A quadcopter's battery slides in from the tail above the main circuit board, and this part carries it and keeps it off the components. Heights are from the board's upper face, x from the centreline, y toward the tail.

The battery case weighs about 64 g with its cell and is 32 mm wide. Its underside is at 6.4 and its front stops at y = -27. It plugs onto two blades of a connector that stands on the board at (2.2, -29.4), 9.8 x 4 mm in plan and 14 mm high. The blades point to the tail and reach y = -21.4, and this part is lowered over them. A hard push must not bend that connector over. Screws of 1.7 mm at (±11.8, 4) and (±4.8, 49.3) pass through the board into the body. A finger scoop in the body, 14 mm wide inside its 1.2 mm walls, rises from y = 54 to the tail. 100,000 a year.

The battery needs a floor, two sides and a stop, so the deck is a shallow ABS tray that leaves a two-part mould without slides. It is 35 mm wide and about 92 mm long, with a 1.2 mm floor just below the case and 0.3 mm of play on each side. The tail end is open for the case and notched round the finger scoop.

The front wall stops the case. Round the connector it becomes a pocket with a wall in front, 1.3 mm thick at its foot and 1.1 mm at its top, so that a push on the battery goes into the deck and not into the solder joints.

Four hollow bosses reach down to the board. The screw heads sink into them, out of the battery's way, with 1.2 mm of plastic beneath. The same four screws thus clamp deck and board together. The floor stays 5.1 mm above the board, which clears low components, and has two large windows.

The part in FreeCAD (millimetres):

```python
"""Battery deck. The board's upper face lies at z = 15.5; x and y are as in the brief."""

import math
import FreeCAD as App
import Part
from FreeCAD import Vector

WALL = 1.2  # shells
CORE_DRAFT = 0.6  # ribs, bosses and bores
PLAY = 0.2  # between mouldings that move
SNUG = 0.1  # between mouldings that stay
SMALL, LARGE = 1.4, 1.7
CLEAR = {SMALL: 1.6, LARGE: 1.9}
SINK = {SMALL: 3.0, LARGE: 3.5}
SCOOP_HALF, SCOOP_FRONT = 7, 54  # lets a fingertip under the battery's tail
PACK_HALF = 16
PACK_FRONT = -27
PACK_FOOT = 21.9
CONTACT_X = 2.2
DECK_FOOT, DECK_TOP, DECK_REAR = 20.6, 29.5, 59.5
BOARD_Z = 14.5
BOARD_T = 1.0
BOARD_SCREWS = [(11.8, 4), (4.8, 49.3)]
PLUG_Y = PACK_FRONT - 2.4


def slope(degrees):
    return math.tan(math.radians(degrees))


def pairs(places):
    return [(side * x, *rest) for x, *rest in places for side in (1, -1)]


def outline(x0, x1, y0, y1, z, radius=0):
    """A flat rectangular wire at height z, with its corners rounded by the radius."""
    if not radius:
        return Part.makePolygon([Vector(x0, y0, z), Vector(x1, y0, z), Vector(x1, y1, z), Vector(x0, y1, z), Vector(x0, y0, z)])
    centres = [
        (x1 - radius, y1 - radius, 0),
        (x0 + radius, y1 - radius, 90),
        (x0 + radius, y0 + radius, 180),
        (x1 - radius, y0 + radius, 270),
    ]
    arcs = [Part.makeCircle(radius, Vector(x, y, z), Vector(0, 0, 1), a, a + 90) for x, y, a in centres]
    edges = []
    for arc, following in zip(arcs, arcs[1:] + arcs[:1]):
        edges += [arc, Part.makeLine(arc.valueAt(arc.LastParameter), following.valueAt(following.FirstParameter))]
    return Part.Wire(edges)


def block(x0, x1, y0, y1, z0, z1, lean=0, radius=0):
    """A block from z0 to z1, narrowing by the draft angle lean."""
    start = outline(x0, x1, y0, y1, z0, radius)
    if not lean:
        return Part.Face(start).extrude(Vector(0, 0, z1 - z0))
    inset = abs(z1 - z0) * slope(lean)
    end = outline(x0 + inset, x1 - inset, y0 + inset, y1 - inset, z1, radius - inset if radius else 0)
    return Part.makeLoft([start, end], True, True)


def peg(x, y, start, end, d, lean=0):
    """A round peg or hole that is d across at its end, and wider by the draft toward its start."""
    root = Vector(x, y, start)
    way = Vector(0, 0, math.copysign(1, end - start))
    length = abs(end - start)
    if lean:
        return Part.makeCone(d / 2 + length * slope(lean), d / 2, length, root, way)
    return Part.makeCylinder(d / 2, length, root, way)


def deck_windows():
    return [block(-7.5, 7.5, y0, y1, DECK_FOOT - 1, PACK_FOOT, radius=2) for y0, y1 in ((-17, 5), (21, 43))]


def deck_counterbores():
    return [peg(x, y, PACK_FOOT, BOARD_Z + BOARD_T + 1.2, SINK[LARGE], CORE_DRAFT) for x, y in pairs(BOARD_SCREWS)]


half, floor, board_top = PACK_HALF + 0.3, PACK_FOOT - SNUG, BOARD_Z + BOARD_T
deck = block(-half - 1.2, half + 1.2, PACK_FRONT - 5.8, DECK_REAR, DECK_FOOT, DECK_TOP, CORE_DRAFT, 1)
deck = deck.cut(block(-half - 0.1, half + 0.1, PACK_FRONT - 0.2, 70, DECK_TOP + 1, floor, CORE_DRAFT))
deck = deck.cut(block(-20, CONTACT_X - 6.3, -50, PACK_FRONT - 1.3, DECK_TOP + 1, DECK_FOOT - 1, CORE_DRAFT))
deck = deck.cut(block(CONTACT_X + 6.3, 20, -50, PACK_FRONT - 1.3, DECK_TOP + 1, DECK_FOOT - 1, CORE_DRAFT))
deck = deck.cut(block(CONTACT_X - 5.1, CONTACT_X + 5.1, PLUG_Y - 2.1, PACK_FRONT + 6.2, DECK_FOOT - 1, DECK_TOP + 1, -CORE_DRAFT))  # backs the connector, and lets its blades through as the deck is lowered
deck = deck.cut(block(-SCOOP_HALF - WALL - 0.3, SCOOP_HALF + WALL + 0.3, SCOOP_FRONT - WALL - PLAY, 70, DECK_FOOT - 1, DECK_TOP, radius=3))
deck = deck.multiFuse([peg(x, y, DECK_FOOT + 0.5, board_top, SINK[LARGE] + 2, CORE_DRAFT) for x, y in pairs(BOARD_SCREWS)]).removeSplitter()
for hole in [*deck_windows(), *deck_counterbores(), *(peg(x, y, board_top - 1, floor, CLEAR[LARGE]) for x, y in pairs(BOARD_SCREWS))]:
    deck = deck.cut(hole)

result = deck.removeSplitter()
Part.show(result)
```
